- Forms the fixed pivot inside one hinge bearing of a robot's suspension arm.
- The bearing: 5 mm bore, 3 mm wide, inner ring 6.1 mm across, with shields sunk 0.15 mm below its faces.
- Beyond the bearing's outer side, after a 0.7 mm gap, stands a 2 mm bracket leg with a 3.2 mm hole. An M3 × 6 cap screw comes through it from outside.
- The part goes in from the bearing's other side, where a motor later passes 1.7 mm from the bearing's face. It must be held there while the screw is tightened.
- Tightening must not squeeze the bearing.
- Loads from wheel thrust and shock: about 50 N radially, and 14 N along the axis, away from the leg.
- 60,000 a year.

The screw must clamp hard on something that isn't the bearing. So the barrel is 3.75 mm long: 0.7 mm of gap, 3 mm of bearing and 0.05 mm of float. Its end meets the bracket's leg before its head can pinch the inner ring.

The barrel is 4.97 mm across and slides through the 5 mm bore. An M3 thread runs right through and leaves a wall of about 1 mm. The screw reaches 4 mm into the 5.15 mm available.

The head is a hexagon, 6 mm across flats, for a slim gripper. It is only 1.4 mm high, so with the float it stays within the 1.7 mm beside the motor. Its corners reach over the bearing's shield but clear it, because the shield is sunk.

Brass C360 hexagon bar suits this: barrel, end face and thread are cut in one chucking, and the piece is parted off with its head already shaped.

CAD program (build123d, mm):

```python
"""Hinge bush. z = 0 is the underside of its head. It slides through the bearing until it meets the bracket's leg, and is tapped M3."""

from build123d import *

BEARING_BORE = 5
BEARING_W = 3
LEAD_IN = 0.3
HINGE_ROOM, HINGE_FLOAT = 0.7, 0.05  # each side: from the bearing to the leg, and to the bush's head
HINGE_BUSH_D, HINGE_BUSH_L, HINGE_BUSH_AF, HINGE_BUSH_HEAD = BEARING_BORE - 0.03, HINGE_ROOM + BEARING_W + HINGE_FLOAT, 6, 1.4


def outline(corners):
    """A face from corners (x, y) or (x, y, radius)."""
    with BuildSketch() as sketch:
        with BuildLine():
            Polyline([c[:2] for c in corners], close=True)
        make_face()
        for x, y, radius in (c for c in corners if len(c) == 3):
            fillet(sketch.vertices().sort_by_distance((x, y, 0))[0], radius)
    return sketch.sketch.face()


def turned(profile):
    """The half section (radius, z) of a round piece, ready to revolve about Z."""
    return Plane.XZ * outline(profile)


r = HINGE_BUSH_D / 2
with BuildPart() as bush:
    with BuildSketch():
        RegularPolygon(HINGE_BUSH_AF / 2, 6, major_radius=False)
    extrude(amount=-HINGE_BUSH_HEAD)
    revolve(turned([(0, 0), (r, 0), (r, HINGE_BUSH_L - LEAD_IN), (r - LEAD_IN, HINGE_BUSH_L), (0, HINGE_BUSH_L)]), Axis.Z)
    Hole(3 / 2)

result = bush.part
```
